A solar panel weighing about 4 g has to be fixed in the top of a toy robot's head, by hand and in seconds, and stay there while children handle the toy. Two identical pieces do it, one on each side.

Datum is the middle of the recess, which measures 25.5 × 40.5 mm (x by y) and is 3 mm deep. The panel's flat back is 25 × 40 mm, and the panel is 2.4 mm thick. Windows take up much of the recess's floor. Beside them a flat strip is left on each side, from x = 7 to 12.7 and y = −7.6 to 20. Round y = 3.6 the floor is sunk as far as x = 8. Two plastic hooks come up through a window there and stand 0.85 mm above the floor; the panel must not touch them. The panel should end up about flush with the rim. 400,000 pieces a year.

The hooks set the thickness. They stand 0.85 mm above the floor, so 1 mm of foam carries the panel 0.15 mm clear of them and still leaves it close to the rim. Foam and panel come to 3.4 mm in a recess of 3 mm, so the panel's face stands 0.4 mm above the rim.

Double-sided foam tape suits a quick hand fixing. It needs no curing, and it gives a little where the moulded floor isn't quite flat. A steel-rule die cuts it from the roll.

Each pad is 4 × 24 mm. Centred at x = 10, it covers x = 8 to 12, between the sunk part of the floor and the recess's wall. Its length fits the 27.6 mm strip with room for a careless thumb. Two pads give 192 mm² of adhesive for a panel that weighs 0.04 N, so handling loads, and not weight, are what the area is for. The corners are rounded by 0.5 mm, so they don't lift when the backing is peeled.

The model, in CadQuery:

```python
"""Foam pad, drawn round its own middle, with z = 0 on the recess's floor.

From the middle of the recess, the two pads' middles lie at x = -10 and x = 10, both at y = 6.5.
"""

import cadquery as cq

CENTRE = (0, 0)
PAD = (4, 24, 1)
PAD_CORNER = 0.5

pad = (
    cq.Workplane("XY")
    .center(*CENTRE)
    .rect(*PAD[:2])
    .extrude(PAD[2])
    .edges("|Z")
    .fillet(PAD_CORNER)
)

result = pad
```
